A robot's turret turns on a fixed steel flange 147 mm in diameter. We need a ring that closes the gap: grease stays in, coolant and chips stay out.

The turret's bore is 155 mm across and 4.5 mm deep, measured from its open lower face, and turns with the turret. The flange is smooth, nickel-plated and has a lead-in chamfer. The turret reaches 375° a second, so the rubbing speed is 147 × π × 375 / 360 = 480 mm/s, back and forth over ±170°. The arm must meet IP67, so about 0.1 bar of water may press from outside. Temperature is 5 to 40 °C around the arm, and warmer at the reducer. We build 1,200 arms a year with one ring each.

There are only 4 mm of radial room, so the ring is drawn as a single moulding of nitrile, which stands both grease and coolant, with a thin steel ring inside. It is 4 mm high and sits 0.5 mm inside the bore's mouth.

Its section has three parts. An outer wall 1.1 mm thick sits in the bore. A web of the same thickness closes the outer side. From the web a lip leans inward to the flange. Its neck is only about 0.5 mm thick, so that it can follow small run-out, and its edge touches over 0.24 mm to keep friction low.

A ring of nitrile alone does not seal in its bore. Squeezed 1% smaller, wall and web, about 7 mm² of nitrile with a modulus near 5 N/mm², press on the bore with only 5 × 0.01 × 7 / (77 × 4) = 0.001 N/mm², or 0.01 bar, a tenth of the water's pressure. So an L-shaped steel ring 0.5 mm thick, 3 mm high and 2 mm wide is moulded in along the inner faces of wall and web, which leaves 0.6 mm of rubber toward the bore. Squeezed by 0.1 mm against the steel, this rubber presses with about 5 × 0.1 / 0.6 = 0.8 N/mm², or 8 bar. The steel's section of 2.25 mm² then bears 0.8 × 77 × 3 / 2.25 = 82 N/mm², which mild steel stands. The rubber is bonded to it, and its bare faces lie toward the grease. The program draws the rubber, with the room that the steel fills.

The sizes, 147 and 155 mm, are those of the ring as fitted. The free lip has to be smaller and the free outside larger; how much is to be tested. The lip leans toward the grease, so outside water presses on its back. Immersion must be tested too.

The part in CadQuery (millimetres):

```python
"""J1 seal. A lip seal with its air side on Z = 0."""

import cadquery as cq

J1_SEAL = (147, 155, 4)
STEEL_RING = (0.5, 3, 2)  # moulded in along the inner faces of wall and web: thickness, height, width


def spun(profile):
    """A solid turned about Z from (diameter, height) points."""
    return (
        cq.Workplane("XZ")
        .polyline([(d / 2, z) for d, z in profile])
        .close()
        .revolve(360, (0, 0, 0), (0, 1, 0))
    )


d, outside, w = J1_SEAL
h = outside - d
lip = min(w, h / 2.2)
thick, high, wide = STEEL_RING
inner, web = d + 0.72 * h, 0.28 * w  # the wall's inner diameter, and the height of the web's inner face
outer, low = inner + 2 * thick, web - thick
steel = spun([(outer, low), (outer, low + high), (inner, low + high), (inner, web), (outer - 2 * wide, web), (outer - 2 * wide, low)])

ring = [(0.93, 0), (1, 0.1), (1, 0.9), (0.93, 1), (0.76, 1), (0.72, 0.95), (0.72, 0.28)]
edge = [(0.3, 0.28), (0.25, 0.42), (0.4, 0.56), (0.4, 0.8), (0.3, 0.95), (0.23, 0.95), (0, 0.74), (0, 0.68), (0.16, 0.28), (0.22, 0)]
seal = spun([(d + a * h, b * w) for a, b in ring] + [(d + 2 * a * lip, b * w) for a, b in edge])
seal = seal.cut(steel)  # the steel fills this room in the mould

result = seal
```
